- Job: a layer of the toothed cores in a 1.8 degree, two-phase stepper motor. Four cores, each 10.5 long, hold 20 of these and a closing sheet.
- Datum: shaft axis.
- Around it: stator bore 35, radial air gap 0.08. The stator sheet's die leaves the disc from that bore as scrap, in 0.5 electrical steel.
- Shaft: knurled seat of 12, with one keyway 3 wide and 1.2 deep.
- Ring magnets, 32 outside and 12.4 inside, lie flat against one end of each core.
- The two outer cores must stand exactly half a tooth off the two inner ones, all on the same keyway, with no setting fixture and no second outline.
- Torque: 1.9 N m over 84 sheets, or 0.023 N m each.
- Sheets must hold together as a core before they reach the shaft.
- Needed: 8 million a year.

Two phases make four steps to a tooth, so 1.8 degrees asks for 50 teeth. The sheet is stamped from the disc that the stator die leaves over, and its finished diameter is 35 − 2 × 0.08 = 34.84. Gaps 1.27 wide and 1 deep leave teeth of 0.92.

The half-tooth offset comes from one detail. The tongue in the hole stands a quarter of a pitch, 1.8 degrees, off the tooth pattern. A core put on the other way round has its teeth 3.6 degrees further on, which is half a tooth. One outline therefore serves all four cores.

The hole is 11.97 for a press on the 12 seat, and the tongue is 3.02 wide in the 3 keyway, so there is no backlash. It carries about 0.023 / 0.0055 = 4 N. Five half-sheared pegs, 2 mm across at radius 11, lock each sheet to the next.

CAD program (build123d, mm):

```python
"""Rotor sheet."""

from build123d import *

SHEET_T = 0.5
PEG_D, PEG_H, PEG_GRIP = 2, 0.25, 0.02  # half-sheared interlocks
BORE, AIR_GAP = 35, 0.08
ROTOR_TEETH, ROTOR_GAP_W, ROTOR_GAP_DEPTH = 50, 1.27, 1
ROTOR_PEGS = 5
ROTOR_PEG_R = 11
KEY_W, KEY_H, KEY_GRIP, KEY_R = 3, 1, 0.02, 0.25  # a tongue in the hole of each rotor sheet, tight in the shaft's keyway
CORE_SEAT_D, CORE_GRIP = 12, 0.03  # the seat is knurled
ROTOR_D = BORE - 2 * AIR_GAP
QUARTER_TOOTH = 90 / ROTOR_TEETH
ON_FLOOR = (Align.CENTER, Align.CENTER, Align.MIN)


def keyed_hole():
    with BuildSketch() as hole:
        Circle((CORE_SEAT_D - CORE_GRIP) / 2)
        with Locations((0, CORE_SEAT_D / 2)):
            RectangleRounded(KEY_W + KEY_GRIP, 2 * KEY_H, KEY_R, mode=Mode.SUBTRACT)
    return hole.sketch


def rotor_outline():
    with BuildSketch() as outline:
        Circle(ROTOR_D / 2)
        with PolarLocations(ROTOR_D / 2, ROTOR_TEETH, QUARTER_TOOTH):
            SlotOverall(2 * ROTOR_GAP_DEPTH, ROTOR_GAP_W, mode=Mode.SUBTRACT)
        add(keyed_hole(), mode=Mode.SUBTRACT)
    return outline.sketch


outline = rotor_outline()
peg_radius = ROTOR_PEG_R
pegs = ROTOR_PEGS
last = False

with BuildPart() as sheet:
    extrude(outline, SHEET_T)
    with PolarLocations(peg_radius, pegs):
        Cylinder(PEG_D / 2, SHEET_T if last else PEG_H, align=ON_FLOOR, mode=Mode.SUBTRACT)
        if not last:
            with Locations((0, 0, SHEET_T)):
                Cylinder((PEG_D + PEG_GRIP) / 2, PEG_H, align=ON_FLOOR)

result = sheet.part
```
